- Mount for an action camera of up to 160 g on top of a quadcopter's nose.
- Datum: the plate's upper face, the craft's middle line and the front screws; y rearward.
- Four M3 x 8 screws at x = ±13, y = 0 and 34.5, pass through this part and a 2 mm plate into threads, and need 4 mm there.
- The camera has two fingers, each 3 mm thick and 15 mm across, centred 6.1 mm apart. They swing on an M5 cross screw.
- The screw's nut is 8 mm across flats. It must stay in place when the screw is out.
- The battery begins 13 mm behind the rear screws. Propeller tips pass 24 mm from the middle line.
- Load: 16 N downward in hard climbs, plus crashes.
- Quantity: 400 a year.

Three prongs hold the two fingers: a middle one of 3 mm and outer ones of 4.2 mm, with 3.1 mm gaps that the M5 screw can close. I print it in PA12, lying on its side, so that the layers run along the prongs and a crash doesn't pull them apart.

The cross screw lies 9.5 mm above the plate. The gaps run down into the plinth on a 7.9 mm radius, so the 7.5 mm fingers swing with 0.4 mm to spare. The prongs widen toward the plinth, where the bending is greatest.

The base is 2 mm thick, which leaves the M3 screws their 4 mm of thread.

A pocket on the right takes the nut. It is 8.3 mm across flats, but six small ribs close it to 7.8 mm and grip the nut when the screw is out.

The part in CadQuery (millimetres):

```python
"""Camera fork. z = 0 is its underside, on the plate; y = 0 lies 70 mm behind the front screws."""

import math
import cadquery as cq

SIDES = (1, -1)
M3_CLEAR = 3.2
M5_CLEAR = 5.3
CAGE_X, CAGE_FRONT_Y, CAGE_REAR_Y = 13, -70, -35.5
FIT, LEAD_IN, SOFT_EDGE, SOFT_CORNER = 0.2, 0.3, 0.8, 3
FORK_EDGE = [(5, -67), (10, -74.4), (14, -74.4), (16.7, -71), (16.7, -66), (13.5, -61), (13.5, -44.5), (16.7, -39.5), (16.7, -34), (14, -31), (10, -31), (4, -37.5)]
FORK_BASE, FORK_PLINTH, FORK_Y, FORK_Z, PRONG_R = 2, 2.6, -52.8, 9.5, 7.2
PLINTH_LOW, PLINTH_HIGH = [(4.2, 13.6), (9, 16), (12.8, 12.3)], [(3.4, 11), (7.2, 12.2), (10, 9.6)]  # a quarter, about the fork's middle
PRONG_T, PRONG_GAP, PRONG_OUTER, PRONG_SLOPE, FINGER_R = 3, 3.1, 4.2, 18, 7.5  # action camera mount: M5, for fingers 3 thick and 15 across
FORK_BOSSES, FORK_NUT_AF, FORK_NUT_DEEP = (0.7, 1.8), 8.3, 3.4
RIBS_AF, RIB_R = 7.8, 0.7  # crush ribs for an ISO 4032 M5 nut, 8 across flats


def both(half):
    """The whole outline of a half that runs along +x."""
    return half + [(-x, y) for x, y in reversed(half)]


def pair(point):
    return [(s * point[0], point[1]) for s in SIDES]


def flipped(points, sx=1, sy=1, dy=0):
    return [(sx * x, sy * y + dy) for x, y in points]


def shape(points, radius):
    """A face through the points, with its corners rounded."""
    return cq.Sketch().polygon(points + points[:1]).vertices().fillet(radius).reset()


def plinth_outline(quarter):
    return shape(both(flipped(quarter, 1, -1, FORK_Y) + flipped(quarter[::-1], 1, 1, FORK_Y)), 1)


def prong(thickness):
    """One prong of the fork, about the clamp screw's axis: a round top on flanks that spread into the plinth."""
    slope = math.radians(PRONG_SLOPE)
    shoulder, drop = (PRONG_R * math.cos(slope), PRONG_R * math.sin(slope)), FORK_Z - FORK_BASE - 1
    foot = (shoulder[0] + (shoulder[1] + drop) * math.tan(slope), -drop)
    return (
        cq.Workplane("YZ")
        .moveTo(*shoulder)
        .lineTo(*foot)
        .lineTo(-foot[0], foot[1])
        .lineTo(-shoulder[0], shoulder[1])
        .threePointArc((0, PRONG_R), shoulder)
        .close()
        .extrude(thickness)
        .faces("<X or >X")
        .edges("not <Z")
        .fillet(0.6)
    )


outer = PRONG_T / 2 + PRONG_GAP + PRONG_OUTER

fork = (
    cq.Workplane("XY")
    .placeSketch(shape(both(FORK_EDGE), SOFT_CORNER))
    .extrude(FORK_BASE)
    .faces(">Z")
    .edges()
    .fillet(SOFT_EDGE - FIT)
)
screws = (
    cq.Workplane("XY")
    .pushPoints(pair((CAGE_X, CAGE_FRONT_Y)) + pair((CAGE_X, CAGE_REAR_Y)))
    .circle((M3_CLEAR + FIT) / 2)
    .extrude(FORK_BASE)
)
plinth = (
    cq.Workplane("XY", origin=(0, 0, FORK_BASE))
    .placeSketch(
        plinth_outline(PLINTH_LOW),
        plinth_outline(PLINTH_HIGH).moved(cq.Location(cq.Vector(0, 0, FORK_PLINTH))),
    )
    .loft(ruled=True)
)
fork = fork.cut(screws).union(plinth)

for x in (-outer, -PRONG_T / 2, outer - PRONG_OUTER):
    thickness = PRONG_T if x == -PRONG_T / 2 else PRONG_OUTER
    fork = fork.union(prong(thickness).translate((x, FORK_Y, FORK_Z)))

# The slots go on down into the plinth, so that the camera's fingers reach the screw and swing.
for side in SIDES:
    slot = (
        cq.Workplane("YZ", origin=(side * (PRONG_T + PRONG_GAP) / 2, FORK_Y, FORK_Z))
        .circle(FINGER_R + 2 * FIT)
        .extrude(PRONG_GAP / 2, both=True)
    )
    fork = fork.cut(slot)

# A boss for the clamp screw's head on the left, a thicker one for its nut on the right.
for side, boss in zip(SIDES, FORK_BOSSES):
    cone = cq.Solid.makeCone(
        PRONG_R - 0.3,
        PRONG_R - 1.6,
        boss,
        cq.Vector(side * outer, FORK_Y, FORK_Z - 0.6),
        cq.Vector(side, 0, 0),
    )
    fork = fork.union(cq.Workplane(obj=cone))

clamp_screw = (
    cq.Workplane("YZ", origin=(0, FORK_Y, FORK_Z))
    .circle(M5_CLEAR / 2)
    .extrude(1.5 * outer, both=True)
)
nut_pocket = (
    cq.Workplane(cq.Plane((-outer - FORK_BOSSES[1], FORK_Y, FORK_Z), (0, 0, 1), (1, 0, 0)))
    .polygon(6, FORK_NUT_AF / math.cos(math.pi / 6))
    .extrude(FORK_NUT_DEEP)
)
fork = fork.cut(clamp_screw).cut(nut_pocket)

# A rib on each flat rises toward the pocket's floor, and keeps the nut when the screw is out.
rib = cq.Solid.makeCone(RIB_R, RIB_R - FIT, FORK_NUT_DEEP - 2 * LEAD_IN)
ribs = (
    cq.Workplane(cq.Plane((FORK_NUT_DEEP - outer - FORK_BOSSES[1], FORK_Y, FORK_Z), (0, 1, 0), (-1, 0, 0)))
    .polarArray(RIBS_AF / 2 + RIB_R, 0, 360, 6)
    .eachpoint(lambda loc: rib.moved(loc), True)
)

result = fork.union(ribs)
```
